- Spring element of a 2,200 g balance: carries the pan and sinks level wherever the load stands.
- Datum: pan axis; top of the base's pad at z 0; mm.
- Fixed end: pad 28 wide, y -54.5 to -35.5. M5 screws come up at (±6, -44); 3 mm dowels stand 4 high at (±9, -49).
- Moving end: carrier bar, 25 wide, underside at z 27, running over the whole cell. It has M4 threads at (±6, 44), and 3 mm dowels reach 4 down at (±9, 49).
- Floor at z -2 beyond the pad.
- Load: 21.6 N, up to 45 off the axis. Adjustable stops act after 0.5 of sinking; capacity must stay short of that.
- An M3 shoulder screw at (-6, -46) on top limits lifting.
- Four bonded foil gauges, 6 x 9, want 500 to 1,200 microstrain at capacity.
- 10 to 30 °C; 4,000 a year.

A parallelogram cut from one block has no joints, so nothing rubs. 7075-T6 has a high yield strength and returns well after bending.

The block is 104 mm long, 24 mm wide and 24 mm high between its ends. Two round notches, 48 mm apart and joined by a 14 mm slot, leave four webs 1.2 mm thick. Each bends under 21.6 x 48 / 4 = 259 N mm. Divided by 24 x 1.2² / 6 = 5.76 mm³ this gives 45 MPa, about 630 microstrain. The estimated sink is 0.33 to 0.40 mm, to be confirmed by test.

The gauges sit on the flat outer faces over the webs. All four webs must be equal or the pan tilts, so they are finished in one set-up.

The fixed end is stepped down and the free end up by 1.5 mm. Only the ends touch their neighbours, and the middle clears the carrier by 1.5 mm and the floor by 3.5 mm. The dowel holes are 3.03 mm, a sliding fit. The carrier's screws pass up through the free end from counterbores.

The model, in OpenSCAD:

```openscad
// Load cell. The top of the base's pad, z 0 in the brief, lies at PAD_Z here.

$fn = 96;

PAD_Z = 17;
CELL_L = 104;
CELL_W = 24;
CELL_H = 24;
CELL_STEP = 1.5;
CELL_END = 16;
NOTCH_Y = 24;
WEB = 1.2;
SLOT_H = 14;
CELL_SCREW_X = 6;
CELL_STEP_R = 8;
CELL_Z = PAD_Z + CELL_STEP;
CELL_SCREW_Y = CELL_L / 2 - CELL_END / 2;
CELL_TOP = CELL_Z + CELL_H;
CARRIER_Z = CELL_TOP + CELL_STEP;
STOP_Y = -46;
DOWEL_SLIP = 3.03;
DOWEL_DEPTH = 5;
DOWEL_X = 9;
DOWEL_Y = 49;
FIXED_THREAD = [5, 12];  // thread, depth
STOP_THREAD = [3, 9];
CELL_BOLT_HOLE = 4.5;
CELL_BOLT_SINK = [8, 4];  // counterbore, depth
eps = 0.01;

function arc(centre, r, from, to, steps = 16) =
    [for (i = [0 : steps])
        let (a = from + (to - from) * i / steps)
        centre + r * [cos(a), sin(a)]];

// The cell seen from its side: the fixed end is stepped down and the free end up.
module cell_profile() {
    end = CELL_L / 2;
    root = end - CELL_END;
    run = sqrt(2 * CELL_STEP_R * CELL_STEP - pow(CELL_STEP, 2));
    sweep = asin(run / CELL_STEP_R);
    polygon(concat(
        [[-end, PAD_Z], [-end, CELL_TOP]],
        arc([root - run, CELL_TOP + CELL_STEP_R], CELL_STEP_R, -90, sweep - 90),
        [[end, CARRIER_Z], [end, CELL_Z]],
        arc([run - root, CELL_Z - CELL_STEP_R], CELL_STEP_R, 90, 90 + sweep)
    ));
}

module notch() {
    translate([0, CELL_Z + CELL_H / 2]) {
        square([2 * NOTCH_Y, SLOT_H], center = true);
        for (y = [-NOTCH_Y, NOTCH_Y])
            translate([y, 0])
                circle(CELL_H / 2 - WEB);  // leaves the four webs
    }
}

// A blind hole of the given depth, from a face at the origin
module blind_hole(d, depth) {
    cylinder(d = d, h = 2 * depth, center = true);
}

module carrier_bolt_hole() {
    translate([0, 0, -eps]) {
        cylinder(d = CELL_BOLT_HOLE, h = CARRIER_Z - CELL_Z + 2 * eps);
        cylinder(d = CELL_BOLT_SINK[0], h = CELL_BOLT_SINK[1] + eps);
    }
}

module cell() {
    difference() {
        rotate([90, 0, 90])
            linear_extrude(CELL_W, center = true)
                difference() {
                    cell_profile();
                    notch();
                }

        for (s = [-1, 1]) {
            translate([s * CELL_SCREW_X, -CELL_SCREW_Y, PAD_Z])
                blind_hole(FIXED_THREAD[0], FIXED_THREAD[1]);
            translate([s * CELL_SCREW_X, CELL_SCREW_Y, CELL_Z])
                carrier_bolt_hole();
            translate([s * DOWEL_X, -DOWEL_Y, PAD_Z])
                blind_hole(DOWEL_SLIP, DOWEL_DEPTH);
            translate([s * DOWEL_X, DOWEL_Y, CARRIER_Z])
                blind_hole(DOWEL_SLIP, DOWEL_DEPTH);
        }

        translate([-CELL_SCREW_X, STOP_Y, CELL_TOP])
            blind_hole(STOP_THREAD[0], STOP_THREAD[1]);
    }
}

cell();
```
